- Housing and track of a peristaltic pump head. Datum: its rear face and the pump axis; angles anticlockwise from the right, seen from the front.
- Behind: a flat plate, with M4 threads 2.5 mm below its face, 18.5 mm from the axis at 45, 135, 225 and 315 degrees. A 26 mm bearing stands 2 mm out of it; centre on this and hold its outer ring with 0.2 mm play. A 14 mm sleeve turns through the middle; its 24 mm splash disc lies from 7.5 to 8.5 mm.
- Rotor: 78 mm across, from 8.5 to 33.5 mm; its end screw reaches 34.8 mm. Three 16.8 mm rollers on a 29 mm radius press outward with 100 N each.
- Tube: 8 mm outside, 1.6 mm wall, centred at 21 mm, both walls squeezed by a fifth. Its ends leave at 228 and 312 degrees, and it is changed from the front. Two 12 mm stops on it bear on the housing's outside, so that the rollers can't drag it through.
- Cover: M4 threads on a 45.5 mm radius at 106, 196 and 330 degrees.
- Panel opening: 102 mm.
- Leaks possible. 300 a year.

The squeeze sets the track: 29 + 8.4 + 2.6 = 40 mm radius. An outside diameter of 98.5 mm passes the panel and leaves a 9.25 mm wall, enough for the cover's M4 threads and the tube's exits. At 36 mm high it clears the rotor's end screw by 1.2 mm.

I turn it from aluminium 6061 bar, mill the exits and anodise it against leaks. A 26 mm seat, 2.2 mm deep, centres it on the bearing and gives the 0.2 mm play. A relief behind the seat clears the inner ring, and a 15 mm bore lets the sleeve through. Four countersunk screws go in from inside, flush with the 6.5 mm floor.

At each end the track runs out on a straight 10 mm ramp, so that the rollers load the tube gradually. The tube then curves to a round 8 mm seat. A 5 mm slit from the front lets it in flattened and keeps it there once round.

The model, in FreeCAD:

```python
"""Drum."""

import math
import FreeCAD as App
import Part
from FreeCAD import Vector

MOTOR_PLATE_T = 4
BAY = 36
BEARING_PLATE_T = 5
MOUNT_T = 2.5
DRUM_H = 36
X_BEARING_PLATE = MOTOR_PLATE_T + BAY
X_MOUNT = X_BEARING_PLATE + BEARING_PLATE_T
X_DRUM = X_MOUNT + MOUNT_T
X_COVER = X_DRUM + DRUM_H
CLEAR = {2.5: 2.7, 3: 3.2, 4: 4.3}
SINK = {3: 6.3, 4: 8.4}


def polar(radius, degrees, centre=(0, 0)):
    return (centre[0] + radius * math.cos(math.radians(degrees)), centre[1] + radius * math.sin(math.radians(degrees)))


B6000 = (10, 26, 8, 15.1)
SHOULDER_D, SHOULDER_T, SHOULDER_PLAY = 22, 1.5, 0.2  # the front 6000 holds its shaft both ways, between full shoulders of bearing plate and drum
X_FRONT_6000 = X_BEARING_PLATE + SHOULDER_T
DRUM_D, DRUM_EDGE = 98.5, 0.4
TRACK_D, DRUM_FLOOR, DRUM_BORE_D = 80, 6.5, 15
DRUM_SEAT_DEPTH = X_FRONT_6000 + B6000[2] + SHOULDER_PLAY - X_DRUM
DRUM_RELIEF_DEPTH = DRUM_SEAT_DEPTH + 1  # clears the shield and the inner ring
DRUM_SCREWS = [polar(18.5, 45 + 90 * k) for k in range(4)]  # driven from inside the drum
RIM_R = 45.5
RIM_THREAD_L = 10
THUMB_ANGLES = (106, 196)
STUD_ANGLE = 330  # a headed stud holds the cover's far side
RIM_HOLES = [polar(RIM_R, a) for a in (*THUMB_ANGLES, STUD_ANGLE)]
ROLLER_L = 15
ROTOR_T = 5
SPLASH_L = 6.5
X_SPLASH = X_FRONT_6000 + B6000[2]
X_ROTOR = X_SPLASH + SPLASH_L
X_ROLLERS = X_ROTOR + ROTOR_T
TUBE_D = 8
PORT_ANGLES, PORT_LIP, PORT_CORNER, PORT_SLIT = (312, 228), 2.75, 3.25, 5  # the flattened tube passes a slit into a round seat
X_TUBE = X_ROLLERS + ROLLER_L / 2
TUBE_R = (TRACK_D - TUBE_D) / 2
RAMP_L = 10  # the track runs out on straight tangents; its wrap of 221 degrees lets one roller run down as another climbs
BEND_R = ((DRUM_D / 2) ** 2 - TUBE_R ** 2 - RAMP_L ** 2) / (2 * TUBE_R)  # the tube leaves square to the drum
LEAD_OUT = math.degrees(math.atan(BEND_R / (DRUM_D / 2)) + math.atan(RAMP_L / (TUBE_R + BEND_R)))  # from a port to the track's end
PORT_DEPTH = X_COVER - X_ROLLERS


def rims(part, d, z):
    """The round edges of diameter d at height z."""
    return [e for e in part.Edges if isinstance(e.Curve, Part.Circle) and abs(2 * e.Curve.Radius - d) < 1e-3 and abs(e.Curve.Center.z - z) < 1e-3]


def radial(shape, angle):
    """Turns a shape about the drum's axis."""
    return shape.rotated(Vector(0, 0, 0), Vector(0, 0, 1), angle)


def port_pocket(angle, way):
    """The room in the drum's wall where the tube runs down the ramp and curves off to its port; way is the side on which the track lies."""
    inside, lip, flank = TRACK_D / 2 - 2 * PORT_CORNER, DRUM_D / 2 - PORT_LIP, -TUBE_D / 2 - 0.5
    leave = polar(TRACK_D / 2, LEAD_OUT)
    foot = polar(RAMP_L, LEAD_OUT - 90, leave)
    bend, bend_r = (DRUM_D / 2, BEND_R), BEND_R - TUBE_D / 2

    # centres of the two rounded corners at the lip
    low = (lip - PORT_CORNER, flank + PORT_CORNER)
    turn = math.degrees(math.acos((bend[0] - low[0]) / (bend_r + PORT_CORNER)))
    high = polar(bend_r + PORT_CORNER, 180 + turn, bend)

    def at(point):
        return Vector(point[0], way * point[1], DRUM_H - PORT_DEPTH)

    def line(a, b):
        return Part.LineSegment(at(a), at(b)).toShape()

    def arc(a, b, c):
        return Part.Arc(at(a), at(b), at(c)).toShape()

    start = (inside, flank)
    end = polar(inside, LEAD_OUT)
    touch = polar(bend_r, 180 + turn, bend)
    outline = Part.Wire([
        line(start, (low[0], flank)),
        arc((low[0], flank), polar(PORT_CORNER, -45, low), (lip, low[1])),
        line((lip, low[1]), (lip, high[1])),
        arc((lip, high[1]), polar(PORT_CORNER, turn / 2, high), touch),
        arc(touch, polar(bend_r, 180 + (turn + LEAD_OUT) / 2, bend), foot),
        line(foot, leave),
        line(leave, end),
        line(end, start),
    ])
    return radial(Part.Face(outline).extrude(Vector(0, 0, PORT_DEPTH)), angle)


pockets = [port_pocket(angle, way) for angle, way in zip(PORT_ANGLES, (1, -1))]

drum = Part.makeCylinder(DRUM_D / 2, DRUM_H)
drum = drum.cut(Part.makeCylinder(TRACK_D / 2, DRUM_H, Vector(0, 0, DRUM_FLOOR)))
drum = drum.cut(Part.makeCylinder(B6000[1] / 2, 2 * DRUM_SEAT_DEPTH, Vector(0, 0, -DRUM_SEAT_DEPTH)))  # centres on the 6000 bearing
drum = drum.cut(Part.makeCylinder(SHOULDER_D / 2, 2 * DRUM_RELIEF_DEPTH, Vector(0, 0, -DRUM_RELIEF_DEPTH)))
drum = drum.cut(Part.makeCylinder(DRUM_BORE_D / 2, DRUM_H + 2, Vector(0, 0, -1)))
drum = drum.makeChamfer(DRUM_EDGE, rims(drum, DRUM_D, 0) + rims(drum, DRUM_D, DRUM_H) + rims(drum, TRACK_D, DRUM_H) + rims(drum, B6000[1], 0))

for u, v in DRUM_SCREWS:
    drum = drum.cut(Part.makeCylinder(CLEAR[4] / 2, DRUM_FLOOR + 2, Vector(u, v, -1)))
    drum = drum.cut(Part.makeCone(SINK[4] / 2, 0, SINK[4] / 2, Vector(u, v, DRUM_FLOOR), Vector(0, 0, -1)))
for u, v in RIM_HOLES:
    drum = drum.cut(Part.makeCylinder(4 / 2, RIM_THREAD_L + 1, Vector(u, v, DRUM_H - RIM_THREAD_L)))
for pocket in pockets:
    drum = drum.cut(pocket)
for a in PORT_ANGLES:
    seat = Vector(DRUM_D / 2 - 2 * PORT_CORNER, 0, X_TUBE - X_DRUM)
    drum = drum.cut(radial(Part.makeCylinder(TUBE_D / 2, 4 * PORT_CORNER, seat, Vector(1, 0, 0)), a))
    drum = drum.cut(radial(Part.makeBox(4 * PORT_CORNER, PORT_SLIT, DRUM_H, seat - Vector(0, PORT_SLIT / 2, 0)), a))

result = drum
Part.show(result)
```
